- Job: carries two batteries, 61 kg together, in the tail of a yard robot's welded chassis, and holds the tail castor below.
- Datum: centreline at the drive axle, on the shelf's underside, which lies 20 below the axle's centre; y runs to the rear.
- Side plates: inner faces at x ±280, back to y 270.
- Rear wall: inner faces at x ±282 from y 270 on, then 45° corners from about (±282, 299) to (±144, 437), and y 437 between them.
- Under the shelf: two inner plates, x ±115 to ±120, back to y 245, and the floor's upturned rear edge, y 267 to 270 over the full width. Their tops touch the shelf.
- Inner wheel bearings: reach back to y 54 at the shelf's height.
- Battery hoses, 6 in diameter, pass down at (±90.5, 50).
- Castor: four M8 bolts at x ±52.5, y 340 and 420.
- Battery tie rods: M8 at (±196, 230).
- Castor load: up to 150 kg on its stop.
- Surroundings: damp, ammonia, battery fumes.
- Needed: 25 a year.

The shelf has to join three walls and take load from both faces, so I make it a flat plate that is welded to them; its front edge stays free. It is S235, 5 mm thick, laser-cut, and galvanised with the chassis.

- The outline follows the side plates and the 45° corners of the rear wall, so every edge there can be welded. Just behind the side plates, over some 30 mm, the rear wall stands 2 mm off, and the weld bridges that.
- From below, the shelf is also welded to the floor's upturned edge, and to the inner plates in front of the windows and behind them.
- The front edge stops at y 58, which leaves 5 mm to the battery hoses and 4 mm to the inner wheel bearings.
- Four 9 mm holes take the castor's bolts.
- The tie rods screw into M8 threads in the plate itself. Five millimetres is four turns, so a jam nut below is still needed. The program draws these two holes at the thread's full 8 mm; in the laser's file they must be 6.8 mm. They are tapped after galvanising, since zinc would fill the threads.
- Four windows with 20 mm corners take out about 2.2 kg. The strips between them carry the tie-rod threads and the middle of the load.

CAD program (build123d, mm):

```python
"""Shelf."""

from build123d import *

SIDES = (1, -1)  # left, right
CLEAR = {3: 3.4, 4: 4.5, 5: 5.5, 6: 6.6, 8: 9, 10: 11, 12: 13, 14: 15.5}  # clearance holes, ISO 273
BODY_X = 285
BODY_REAR = 440
BODY_CORNER = 140
BASE_REAR = 270
PLATE = 5
WALL = 3
INSIDE_X = BODY_X - PLATE
SHELF_FRONT = 58
CASTER_Y = 380
CASTER_BOLTS = [(a * 105 / 2, CASTER_Y + b * 80 / 2) for a in SIDES for b in SIDES]  # the castor plate's holes are 105 x 80 apart
BATTERY_Y = 230
TIE_X = 196


def outline(*corners, mode=Mode.ADD):
    """Adds a closed outline to the sketch; a third number rounds that corner."""
    face = Face(Wire.make_polygon([c[:2] for c in corners]))
    for c in corners:
        if len(c) > 2:
            face = face.fillet_2d(c[2], [face.vertices().sort_by_distance((*c[:2], 0))[0]])
    add(face, mode=mode)


def mirrored(*corners):
    """Corners of one half, followed by their mirror images in x."""
    return [*corners, *[(-c[0], *c[1:]) for c in corners[::-1]]]


def holes(d, *points):
    with Locations(*points):
        Circle(d / 2, mode=Mode.SUBTRACT)


def window(centre, w, h, r):
    with Locations(centre):
        RectangleRounded(w, h, r, mode=Mode.SUBTRACT)


def beside(line, by):
    """The open line of points, moved that far to its left."""
    ways = [(Vector(*b) - Vector(*a)).normalized() for a, b in zip(line, line[1:])]
    normals = [Vector(-w.Y, w.X) for w in ways]
    return [tuple(Vector(*p) + (m + n) * (by / (1 + m.dot(n))))[:2] for p, m, n in zip(line, normals[:1] + normals, normals + normals[-1:])]


REAR_LINE = mirrored((BODY_X, BASE_REAR), (BODY_X, BODY_REAR - BODY_CORNER), (BODY_X - BODY_CORNER, BODY_REAR))

wall = beside(REAR_LINE, WALL)
with BuildPart() as p:
    with BuildSketch():
        outline(*mirrored((INSIDE_X, SHELF_FRONT), (INSIDE_X, wall[1][1] + PLATE - WALL), (*wall[2], 10)))
        holes(CLEAR[8], *CASTER_BOLTS)
        holes(8, *[(s * TIE_X, BATTERY_Y) for s in SIDES])  # M8 threads, drawn at full diameter; cut at 6.8
        for s in SIDES:
            window((s * 88, 165), 140, 150, 20)
            window((s * 240, 165), 50, 150, 20)
    extrude(amount=PLATE)

result = p.part
```
